- Fixed anchor for the tension spring that carries part of a vertical slide's weight.
- It stands on a flat aluminium bed with a threaded M4 hole, 14 mm deep and open at the back.
- The spring's middle line runs 30.5 mm above the bed. The spring is 16 mm across, of 1.4 mm wire, with a hook that goes round the post.
- The slide passes below the spring, with its face 21 mm above the bed.
- A motor on the slide passes above the spring, 40 mm from the bed. It stops short of the post.
- Pull: 12 to 35 N, always in the same direction along the bed, some 9,600 cycles a day.
- The hook must not walk off the end.
- Indoors, under a cover. One per machine, 400 a year.

A pull of 35 N at 30.5 mm tips the post with 1.07 N m. I make it a plain sleeve clamped by a standard M4 x 50 screw, so there is no thread to cut and 9 mm of screw sits in the bed.

The sleeve is 8 mm outside with a 4.5 mm bore. At its foot the bending stress is 1,070 / 45 = 24 MPa. The foot stays closed on the bed as long as the screw pulls with more than about 0.8 kN, which an M4 does without strain.

A rim 11 mm across begins at 39 mm, half a millimetre beyond the spring's outer edge. It stands 1.5 mm proud, just more than the wire's thickness, and keeps the hook on. But the rim alone doesn't hold the hook at 30.5 mm: on a smooth sleeve it could walk 7.8 mm before it met the rim, and the spring has only 1.5 mm to the slide and 1.5 mm to the motor, so the coils would rub. The hook therefore sits in a groove round the post, centred at 30.5 mm, 1.6 mm wide and 0.5 mm deep, which leaves 1.25 mm of wall. The post at the spring's other end needs the same groove, 9.5 mm above the slide's face, and I ask its designer for it. The whole post is 41 mm long, so the bore is drilled from both ends. Turned 303 stainless needs no coating that the hook would wear through.

CAD program (CadQuery, mm):

```python
"""Upper spring post."""

import cadquery as cq

CLEARANCE = {2: 2.4, 3: 3.4, 4: 4.5, 5: 5.5, 6: 6.6}  # ISO 273, medium
BLOCK_TOP = 13
SLIDE_T = 8
SPRING_OFF = 9.5
SPRING_POST_D = 8
HOOK_GROOVE = (1.6, 0.5)  # wide and deep: it holds the hook on the spring's middle line
Z_SPRING = {"wire": 1.4, "outer": 16, "active_coils": 56, "free_length": 100}  # 0.22 N/mm on 5.5 N of initial tension: hooked round the posts, its 12 to 35 N relieve the motor of the slide's 20 N


def spring_post_profile(reach):
    """A sleeve on an M4 screw, with a groove where the spring is hooked and a rim beyond it."""
    r, end = SPRING_POST_D / 2, reach + Z_SPRING["outer"] / 2 + 0.5
    wide, deep = HOOK_GROOVE
    low, high = reach - wide / 2, reach + wide / 2
    return [(CLEARANCE[4] / 2, 0), (r, 0), (r, low), (r - deep, low), (r - deep, high), (r, high), (r, end), (r + 1.5, end), (r + 1.5, end + 1.5), (r + 1, end + 2), (CLEARANCE[4] / 2, end + 2)]


UPPER_POST = spring_post_profile(BLOCK_TOP + SLIDE_T + SPRING_OFF)

result = (
    cq.Workplane("XZ")
    .polyline(UPPER_POST)
    .close()
    .revolve(360, (0, 0), (0, 1))
)
```
